Two laser beams, 488 and 640 nm, have to leave this block on one line. 600 a year.

Datum: optical plate's surface z = 0, on the output beam's line; x along the beam, beam height z = 27.

- Plate: M3 threads at (-23,±15.5) and (42,±15.5).
- Blue beam: arrives along +x at y = -0.67.
- Dichroic plate: 31 x 19 x 2, at 45 degrees, reflecting face through (1,0), lower edge at z = 19. It passes blue and turns red.
- Red laser: beam along -y at x = 1, mounting face at y = 10.5, M3 screws at x = -8.5 and 10.5, z = 14.
- Beam tube: flange 20 mm across on the face x = 49, M2.5 screws at y = ±7. In the flange sits a cylinder lens, f -50 mm, that spreads both beams sideways.
- Shroud: 21 wide, stands on z = 19 behind the glass, up to z = 38; M3 screws from below at (-22,±6.5).

The red beam must be steerable by half a degree each way with a two-pin lever from above, then locked.

The seats of the red laser and the dichroic plate are cut in one block of 6061, so no joint between them can shift. It is milled, 79 long, 21 wide (40 over its feet) and 38 high.

Above z = 19 the rear is cut away at 45 degrees. The upright face left is the glass's seat, and the step carries both glass and shroud. The tilted glass sets the blue beam over by its 0.67, onto the output line, and a 6 mm bore leads both beams out. A 5 mm bore from the side brings in the red.

Steering needs no extra mechanism. The red laser is screwed to the block, so turning the block turns its beam, while the blue goes straight through the glass. But the beam tube's lens swings with the block: half a degree at 40 mm from the middle shifts it by 0.35 mm, and 0.35 / 50 turns the blue beam 0.4 degrees the other way. So the block is turned until the two spots meet, and then the flow cell, which turns too, to bring both onto its core. The four feet are 5 thick and have 3.8 mm holes for M3 screws. That play of 0.4 at 36 mm from the middle gives about 0.6 degrees each way. Two 2 mm holes in the top take the lever's pins. The shroud's screw heads are sunk 4 mm into the underside, so the block stands flat.

CAD program (build123d, mm):

```python
"""Combiner."""

from build123d import *

UP = (0, 0, 1)
FORE = (1, 0, 0)
AFT = (-1, 0, 0)
RIGHT = (0, 1, 0)
CUT = Mode.SUBTRACT
PITCH = {2.5: 0.45, 3: 0.5, 4: 0.7, 5: 0.8, 6: 1, 6.35: 0.907, 12: 1}
BEAM = 27
FOOT_T = 5
ALIGN_HOLE = 3.8
JIG_D = 2
JIG_DEEP = 4
TAP_DEEP = 6
SHROUD_SINK = 4
COMBINER_W = 21
COMBINER_H = 38
COMBINER_END = -30
COMBINER_NOSE = 49
STEP_Z = 19
MIRROR_X = 1
COMBINER_FEET = [(x, y) for x in (-23, 42) for y in (-15.5, 15.5)]
JIG_HOLES = [(16, -7.5, COMBINER_H), (-1, 7.5, COMBINER_H)]
SHROUD_SCREWS = [(-22, -6.5), (-22, 6.5)]
RED_SCREWS, NOSE_SCREWS = [(-9.5, -13), (9.5, -13)], [(-7, 0), (7, 0)]


def at(x=0, y=0, z=0, way=UP, along=None):
    """A place whose z axis points that way."""
    return Location(Plane((x, y, z), z_dir=way, x_dir=along or (RIGHT if way[0] else FORE)))


def block(x0, x1, y0, y1, z0, z1, mode=Mode.ADD):
    with Locations(((x0 + x1) / 2, (y0 + y1) / 2, (z0 + z1) / 2)):
        Box(abs(x1 - x0), abs(y1 - y0), abs(z1 - z0), mode=mode)


def rod(d, z0, z1, mode=Mode.ADD):
    with Locations((0, 0, (z0 + z1) / 2)):
        Cylinder(d / 2, abs(z1 - z0), mode=mode)


def bores(d, places, deep=12):
    with Locations(*places):
        rod(d, -deep, deep, CUT)


def turned(*profile):
    with BuildPart() as p:
        with BuildSketch(Plane.XZ):
            Polygon(*profile, align=None)
        revolve(axis=Axis.Z)
    return p.part


def drilled(d, deep):
    """A blind hole that ends in the drill's point."""
    add(turned((0, 0), (d / 2, 0), (d / 2, -deep), (0, -deep - 0.3 * d)), mode=CUT)


def tapped(d, deep):
    rod(d, -deep, 0, CUT)
    drilled(d - PITCH[d], deep + 3 * PITCH[d])


MIRROR = at(MIRROR_X, 0, STEP_Z, UP, (1, 1, 0))
RED_SEAT, NOSE_SEAT = at(MIRROR_X, COMBINER_W / 2, BEAM, RIGHT, AFT), at(COMBINER_NOSE, 0, BEAM, FORE)

with BuildPart() as p:
    with BuildSketch() as s:
        with Locations(((COMBINER_END + COMBINER_NOSE) / 2, 0)):
            Rectangle(COMBINER_NOSE - COMBINER_END, COMBINER_W)
        with Locations(*[(x, 0) for x, y in COMBINER_FEET if y > 0]):
            Rectangle(14, 40)
        fillet(s.vertices().filter_by(lambda v: abs(v.Y) < 15 and COMBINER_END + 1 < v.X < COMBINER_NOSE - 1), 3.5)
    extrude(amount=FOOT_T)
    block(COMBINER_END, COMBINER_NOSE, -COMBINER_W / 2, COMBINER_W / 2, 0, COMBINER_H)
    with Locations(NOSE_SEAT):
        rod(6, COMBINER_END - COMBINER_NOSE, 0, CUT)
        with Locations(*NOSE_SCREWS):
            tapped(2.5, TAP_DEEP)
    with Locations(RED_SEAT):
        drilled(5, COMBINER_W / 2)
        with Locations(*RED_SCREWS):
            tapped(3, TAP_DEEP)
    with Locations(MIRROR):
        block(-60, 0, -60, 60, 0, COMBINER_H, CUT)
    bores(ALIGN_HOLE, COMBINER_FEET)
    with Locations(*JIG_HOLES):
        drilled(JIG_D, JIG_DEEP)
    with Locations(*SHROUD_SCREWS):
        rod(3.4, 0, STEP_Z, CUT)
        rod(6, 0, SHROUD_SINK, CUT)

result = p.part
```
